Two belt pulleys on parallel 20 mm shafts must stand in line. On the first shaft the pulley's face lies 32 mm from the inner ring of a bearing; on the second it lies 16 mm from a 35 mm shoulder. Spacers fill both gaps and take the push when the pulleys' clamps are tightened. On the first shaft they turn inside a fixed hole 26 mm across and must touch only the inner ring, which is 27 mm outside. Each product needs 48 mm of spacer in all, for 500 products a year.

32 mm is twice 16 mm, so one sleeve 16 mm long does every place: two on the first shaft and one on the second. That is a single part at 1,500 a year, and at 16 mm both pulleys stand in line. A batch that is 0.1 mm too long puts them 0.1 mm out, since the first shaft has one sleeve more.

The outside is 25 mm, which leaves 0.5 mm all round in the fixed hole and stays on the bearing's inner ring. The bore is 20.1 mm, so the sleeve slides on by hand; it only has to fill a length, not to centre anything. The wall is nearly 2.5 mm, plenty for an end push.

It is turned and parted from free-cutting steel bar, then faced to length, since length is the size that counts. Both bore edges have 0.5 mm chamfers to start it on the shaft.

The part in build123d (millimetres):

```python
"""Pulley sleeve. Two stand on the first shaft's bearing and one on the second shaft's shoulder; they set both pulleys in line."""

from build123d import *

LEAD_IN = 0.5
SHAFT_D = 20
PULLEY_BORE = SHAFT_D + 0.1
SLEEVE_D, SLEEVE_L = 25, 16
UP = (0, 0, 1)
DOWN = (0, 0, -1)
HANGS, STANDS = (Align.CENTER, Align.CENTER, Align.MAX), (Align.CENTER, Align.CENTER, Align.MIN)
CUT = Mode.SUBTRACT


def facing(way, points):
    """Places on a face that looks along way."""
    return Locations(*[Location(Plane(p, z_dir=way)) for p in points])


def bore(d, depth):
    Cylinder(d / 2, depth, align=HANGS, mode=CUT)


def lead_in(d, size=LEAD_IN):
    Cone(d / 2, d / 2 + size, size, align=HANGS, mode=CUT)


with BuildPart() as sleeve:
    Cylinder(SLEEVE_D / 2, SLEEVE_L, align=STANDS)
    for way, z in ((UP, SLEEVE_L), (DOWN, 0)):
        with facing(way, [(0, 0, z)]):
            bore(PULLEY_BORE, SLEEVE_L)
            lead_in(PULLEY_BORE)

result = sleeve.part
```
